Ten a year are needed of this nut, which turns a motor screw's rotation into the closing pull of a needle gripper.

- Screw: M2 × 0.4, stainless, up to 100 turns a second, 1.75 mN m at most.
- Slide: a wall 3 mm thick with a 5 mm hole, nominally on the screw's axis. Screw and slide may be out of line by up to 0.1 mm.
- In front of the wall a flat floor lies 3.0 mm from the axis; it may be used to stop rotation.
- Pull: 6.5 N backward to close, little more than friction forward to open.
- The gripper must hold when the motor is off.
- No oil or grease: it works above an operating field.
- It should go in without tools or loose parts.

Running dry on a stainless screw points to acetal, turned from rod. The 0.4 mm pitch is shallow enough for the thread to lock itself.

The shank is 4.8 mm in the 5 mm hole. It floats by 0.1 mm all round, so a small error of line does not jam the screw.

A 7.5 mm flange in front of the wall takes the closing pull. Behind the wall a bead of 5.2 mm snaps out after being pressed through the hole, and pushes the slide when the jaws open.

The nut goes in by hand because two crossed slits 0.5 mm wide run from the bead's end to the flange. They leave four fingers, which go in with about 60 N. An unslit bead of 5.3 mm does not: squeezing such a ring by 0.3 mm takes some 250 N, where a thumb gives 100 N at most.

The shank is 3.2 mm long, 0.2 mm more than the wall is thick. With a shank just as long as the wall, a wall 0.05 mm too thick keeps the bead in the hole and the nut from floating. The screw takes up this play in half a turn when it reverses. The bead is 0.6 mm long, so the nut ends 3.8 mm behind the front of the wall.

One flat is milled on the flange, 2.9 mm from the axis and 0.1 mm above the floor. It bears near its corner, 2.4 mm out, so 1.75 mN m presses there with only 0.7 N.

The thread runs the full 5.3 mm, and over 3.8 mm of that the slits break it in four places. Even the peak pull shears it with just 6.5 N / (π × 2 × 5.3 − 4 × 0.5 × 3.8) mm² = 0.25 MPa.

The part in CadQuery (millimetres):

```python
"""Grip nut. It floats in the slide's wall, behind which its bead snaps out. Its flange draws the slide back, and a flat keeps it from turning.
Z runs backward along the screw's axis from the front face of the wall; the floor lies toward -X."""

import cadquery as cq

SIDE_PLAY = 0.2  # of the shank in its hole, on the diameter; half of it is the gap between flat and floor
END_PLAY = 0.2  # of the wall between flange and bead
BLOCK_TOP = -5
NUT_LUG = (38.5, 41.5)
GRIP_NUT_D = 5
GRIP_NUT_BEAD = 5.2
NUT_SLIT = 0.5
GRIP_THREAD = 2

NUT_SHANK_D, NUT_SHANK_L = GRIP_NUT_D - SIDE_PLAY, NUT_LUG[1] - NUT_LUG[0] + END_PLAY
# Half section as (diameter, z), with a 0.4 chamfer on the bead
GRIP_NUT = [(GRIP_THREAD, -1.5), (7.5, -1.5), (7.5, 0), (NUT_SHANK_D, 0), (NUT_SHANK_D, NUT_SHANK_L), (GRIP_NUT_BEAD, NUT_SHANK_L),
            (GRIP_NUT_BEAD, NUT_SHANK_L + 0.6 - 0.4), (GRIP_NUT_BEAD - 2 * 0.4, NUT_SHANK_L + 0.6), (GRIP_THREAD, NUT_SHANK_L + 0.6)]

nut = cq.Workplane("XZ").polyline([(d / 2, z) for d, z in GRIP_NUT]).close().revolve(360, (0, 0, 0), (0, 1, 0))

flat = cq.Workplane("XY").box(2 + SIDE_PLAY / 2, 10, 2, centered=(False, True, False)).translate((BLOCK_TOP, 0, -2))
nut = nut.cut(flat)

# Two crossed slits leave four fingers, which bend inward on their way through the hole
slit = cq.Workplane("XY").rect(NUT_SLIT, 2 * GRIP_NUT_BEAD).extrude(NUT_SHANK_L + 1)
for turn in (0, 90):
    nut = nut.cut(slit.rotate((0, 0, 0), (0, 0, 1), turn))

result = nut
```
